This is the thumb-side frame plate of a powered prosthetic hand. Positions are (x, z) in mm: x from the wrist joint, z toward the palm, with the wrist's axis at z 34.

- Turning 5 mm shafts: fingers (91, 18), pinion (72.2, 24.8).
- Fixed pins: thumb, 5 mm (82, 57); pawl, 3 mm (46, 45.8).
- Gear cartridge: 12 mm journal (57.7, 33.2), turns under overload.
- Motor: 6 mm pilot (36.6, 28.8), two M2 screws on a 12 mm circle, at 102° and 282°.
- Sliding 3 mm release pin: (33.2, 42.5).
- M3 screws: wrist base (18, 26.5), (18, 41.5); posts (73, 37), (65, 58.5).
- Belt guard, M2: (50, 21.4), (45.8, 40.9).
- Circuit board on the edge at z 17, M2 screws at x 46 and 62.
- Stop the fingers 55° open: a 4 mm pin circles their axis at 8.5 mm, starts toward +x and swings away from the palm. Overload 10 N m.
- Depth between mechanism and index finger: 5.3 mm.
- Yearly need: 150.

Most of the mechanism takes its position from this plate, so its bores must be true to each other. I mill it from 6061-T6, ream the seats and anodise it. At 150 a year that needs no tooling.

It is 5 mm thick. That fits the 5.3 mm of depth, gives each turning shaft a bush of full length, and leaves 1.5 mm of metal on either side of the board's M2 threads in the edge. The shafts' bushes are pressed into 7 mm seats. The fixed pins are pressed straight into the plate.

The M3 heads are countersunk and the motor screws' heads sink 2.3 mm, so that none stands out of the outer face. The outline runs from hole to hole and leaves the rest open.

Under the finger axis it forms a shoulder with a hollow of 2.2 mm radius, in which the 4 mm stop pin beds. At 10 N m the pin presses with 10 / 0.0085 = 1,180 N. The pin's radius is 0.2 mm less than the hollow's, so it bears on a strip only about 0.7 mm wide and 5 mm long, with a peak of about 440 MPa. Under such a line contact 6061-T6 starts to yield at about 1.8 times its 276 MPa, which is 490 MPa. The stop holds, but with only about a tenth to spare.

The model, in FreeCAD:

```python
"""Belt plate. Its x and y are the brief's x and z; its z is 0 on the outer face, at the thumb's side, and runs inward.

The y of BELT_SIDE, GEAR_SIDE and the board's screws is the hand's, toward the thumb."""

import math
import FreeCAD as App
import Part
from FreeCAD import Vector


def sind(angle):
    return math.sin(math.radians(angle))


def cosd(angle):
    return math.cos(math.radians(angle))


def polar(centre, radius, angle):
    return centre[0] + radius * cosd(angle), centre[1] + radius * sind(angle)


AXIS_Z = 34  # the wrist's axis above the table
BASE_BEAD = (45.6, 12)
PLATE = 5
BELT_SIDE, GEAR_SIDE = 10.5, -12.5  # y of the plates' inner faces
SECTOR, PINION = (0.8, 40, -0.4), (0.8, 10, 0.4)
WHEEL, DRIVE_PINION = (0.6, 42, -0.3), (0.6, 14, 0.3)


def apart(a, b):
    return a[0] * (a[1] + b[1]) / 2


FINGER_AT, THUMB_AT = (91, 18), (82, 57)
TO_PINION, TO_CARTRIDGE, TO_MOTOR, BELT_CENTRES = 160, 150, 192, 21.5
PINION_AT = polar(FINGER_AT, apart(SECTOR, PINION), TO_PINION)
CARTRIDGE_AT = polar(PINION_AT, apart(WHEEL, DRIVE_PINION), TO_CARTRIDGE)
MOTOR_AT = polar(CARTRIDGE_AT, BELT_CENTRES, TO_MOTOR)
FINGER_SWING = 55  # the tips part 100
STOP_SEAT_R, STOP_NOSE_R, STOP_NOSE_ANGLE = 2.2, 1.2, 232  # the belt plate's shoulder for the tie pin
PIN_D = 4
JOURNAL_D = 5
BUSH_D = 7
LEAD_IN = 0.3
SINK_D = 6.8  # for the head of an ISO 10642 M3
PRESS = 0.02
TIE_R = 8.5
POSTS = ((73, 37), (65, 58.5))
BASE_SCREWS = ((18, AXIS_Z - 7.5), (18, AXIS_Z + 7.5))
MOTOR_PILOT = 6
MOTOR_SCREW_R = 6
MOTOR_SCREW_SINK = 2.3
MOTOR_SCREWS = [polar(MOTOR_AT, MOTOR_SCREW_R, TO_MOTOR + a) for a in (90, 270)]
BELT_GUARD_SCREWS = [polar(polar(CARTRIDGE_AT, 10, TO_MOTOR), 10, TO_MOTOR + a) for a in (90, 270)]
CARTRIDGE_D = 22
COVER_JOURNAL = 12
SCALLOP_D = 6
SCALLOP_DEEP = 1.4
SCALLOP_R = (CARTRIDGE_D + SCALLOP_D) / 2 - SCALLOP_DEEP
PAWL_ARM = 11.7
PAWL_PIN = 3
PAWL_AT = (CARTRIDGE_AT[0] - PAWL_ARM, CARTRIDGE_AT[1] + SCALLOP_R)
RELEASE_ARM = 13.2
RELEASE_ANGLE = 194.5
RELEASE_AT = polar(PAWL_AT, RELEASE_ARM, RELEASE_ANGLE)
RELEASE_NECK = 3
BOARD_Z = 17
BOARD_X = (23, 66)
COVER_SCREWS = ((62, GEAR_SIDE - PLATE / 2), (46, BELT_SIDE + PLATE / 2), (62, BELT_SIDE + PLATE / 2))  # x, y; through back cover and board
BOARD_SCREWS = ((27, GEAR_SIDE - PLATE / 2), *COVER_SCREWS)


def rod(d, z0, z1, at=(0, 0)):
    return Part.makeCylinder(d / 2, z1 - z0, Vector(*at, z0))


def lobes(circles):
    """The outline that a cord takes anticlockwise round circles (x, y, radius); a negative radius is a hollow, 0 a corner."""
    runs = []
    for (x0, y0, r0), (x1, y1, r1) in zip(circles, circles[1:] + circles[:1]):
        out = math.degrees(math.atan2(y1 - y0, x1 - x0) - math.asin((r1 - r0) / math.hypot(x1 - x0, y1 - y0))) - 90
        runs.append((Vector(*polar((x0, y0), r0, out), 0), Vector(*polar((x1, y1), r1, out), 0), out))
    edges = []
    for (x, y, r), (_, arrives, came), (leaves, goes_to, goes) in zip(circles, runs[-1:] + runs, runs):
        if r:
            sweep = (goes - came) % 360 - 360 * (r < 0)
            middle = Vector(*polar((x, y), r, came + sweep / 2), 0)
            edges.append(Part.Arc(arrives, middle, leaves).toShape())
        edges.append(Part.LineSegment(leaves, goes_to).toShape())
    return Part.Face(Part.Wire(edges))


def sunk_hole(d, sink_d, at, z):
    """A hole through the plate with a 90 degree countersink on its face at this z."""
    inward = Vector(0, 0, -1 if z else 1)
    start = Vector(*at, z)
    return [Part.makeCylinder(d / 2, PLATE, start, inward),
            Part.makeCone(sink_d / 2, d / 2, (sink_d - d) / 2, start, inward)]


def tapped(d, depth, start, direction):
    """The room of a blind thread that starts at this point and runs in this direction, with the drill's run-out."""
    pitch = {2: 0.4, 3: 0.5}[d]
    return [Part.makeCylinder(d / 2, depth, start, direction),
            Part.makeCylinder((d - pitch) / 2, depth + 3 * pitch, start, direction)]


def plate_plan(front, shoulder=()):
    """A frame plate: tongue, board seat and knuckle, then its own front and palm edge."""
    rear = BASE_BEAD[1] + 2.2
    return lobes([(rear, 22.5, 2), (BOARD_X[0] + 1, BOARD_Z + 3, 3), (BOARD_X[1] + 1, BOARD_Z - 10, -10), *shoulder, (*FINGER_AT, 6.2), *front, (rear, 45, 2)])


def belt_plate_plan():
    """The tie pin meets the shoulder under the knuckle when the hand is wide open, and the rising current stops the motor."""
    seat = polar(polar(FINGER_AT, TIE_R, -FINGER_SWING), STOP_SEAT_R - PIN_D / 2, 90 - FINGER_SWING)
    shoulder = (*polar(seat, STOP_SEAT_R + STOP_NOSE_R + 0.05, STOP_NOSE_ANGLE), STOP_NOSE_R), (*seat, -STOP_SEAT_R)
    return plate_plan([(112, 42, -25), (*THUMB_AT, 5.5), (*POSTS[1], 4.6), (36, 78, -30)], shoulder)


PLATE_FITS = [(*FINGER_AT, BUSH_D), (*PINION_AT, BUSH_D), (*PAWL_AT, PAWL_PIN - PRESS)]
BELT_PLATE_FITS = [(*THUMB_AT, JOURNAL_D), (*MOTOR_AT, MOTOR_PILOT)]
BOARD_THREAD = 4.8


def frame_plate(plan, outer, y, screws, fits, holes):
    """outer: z of the face that looks outward; y: where the plate's middle lies in the hand. The seats have their lead-ins on the inner face."""
    plate = plan.extrude(Vector(0, 0, PLATE))
    cuts = []
    for *at, d in (*PLATE_FITS, (*CARTRIDGE_AT, COVER_JOURNAL), *fits):
        cuts += sunk_hole(d, d + 2 * LEAD_IN, at, PLATE - outer)
    cuts += [rod(d, 0, PLATE, at) for at, d in holes]
    for at in screws:
        cuts += sunk_hole(3.4, SINK_D, at, outer)
    for x in (x for x, middle in BOARD_SCREWS if middle == y):
        cuts += tapped(2, BOARD_THREAD, Vector(x, BOARD_Z, PLATE / 2), Vector(0, 1, 0))
    for tool in cuts:
        plate = plate.cut(tool)
    return plate


plate = frame_plate(belt_plate_plan(), 0, BELT_SIDE + PLATE / 2, BASE_SCREWS + POSTS, BELT_PLATE_FITS,
                    [*((at, 2.2) for at in MOTOR_SCREWS), *((at, 2) for at in BELT_GUARD_SCREWS), (RELEASE_AT, RELEASE_NECK + 0.1)])
for at in MOTOR_SCREWS:
    plate = plate.cut(rod(4.2, 0, MOTOR_SCREW_SINK, at))

result = plate
Part.show(result)
```
